- Sits between two magnet sets on the rotor of a stepper motor. The steel end of one set is a south pole, the facing end of the next a north pole. Flux must go out to the stator, not straight across.
- Sets are 18 mm long and repeat every 21 mm along the shaft.
- Shaft seat: 11.97 mm across, with two flats 10.38 mm apart. The sets take their torque from the flats; this part carries none.
- The pole faces are 30 mm across, toothed down to 28.2 mm. The stator's bore is 30.15 mm.
- Everything on the shaft is pushed against a collar and bonded, and may reach about 100 °C.
- 40,000 a year, two in each rotor.

A steel ring here would bridge the two poles and draw flux away from the teeth. So it is aluminium 6061-T6, which is non-magnetic and light.

The length is what matters, since it sets the sets' pitch: 21 - 18 = 3 mm. The ring is turned and drilled from bar, parted off and faced to that length.

- A plain round bore of 12.1 mm slides over the 11.97 mm seat. Flats would add a broaching step for a part that carries no torque.
- The outside is 24 mm. It stays well below the tooth roots and 3 mm clear of the stator's bore, and still leaves a face over 5 mm wide for the bond and for keeping the sets square.
- All edges have 0.3 mm chamfers, so no burr holds the faces apart.

The ring is the same from both ends and cannot be fitted wrongly.

CAD program (build123d, mm):

```python
"""Spacer. Non-magnetic ring between one set's south cup and the next set's north cup."""

from build123d import *

LEAD_IN = 0.3
SPACER_L, SPACER_D, SPACER_BORE = 3, 24, 12.1


def outline(corners, plane=Plane.XY):
    """A closed outline through corners (x, y) or (x, y, radius)."""
    with BuildSketch() as sketch:
        with BuildLine():
            Polyline(*[c[:2] for c in corners], close=True)
        make_face()
        for x, y, radius in (c for c in corners if len(c) == 3):
            fillet(sketch.vertices().sort_by_distance((x, y, 0))[0], radius)
    face = sketch.face()
    return plane * (face if face.normal_at().Z > 0 else -face)


def section(corners):
    """Half the section of a round piece, through corners (r, z) or (r, z, radius)."""
    return outline(corners, Plane.XZ)


def tube_section(bore, outside, z0, z1, edge=0):
    """Half the section of a ring, with all four edges chamfered by edge."""
    a, b = bore / 2, outside / 2
    if not edge:
        return section([(a, z0), (b, z0), (b, z1), (a, z1)])
    return section([(a + edge, z0), (b - edge, z0), (b, z0 + edge), (b, z1 - edge),
                    (b - edge, z1), (a + edge, z1), (a, z1 - edge), (a, z0 + edge)])


with BuildPart() as spacer:
    revolve(tube_section(SPACER_BORE, SPACER_D, 0, SPACER_L, LEAD_IN), Axis.Z)

result = spacer.part
```
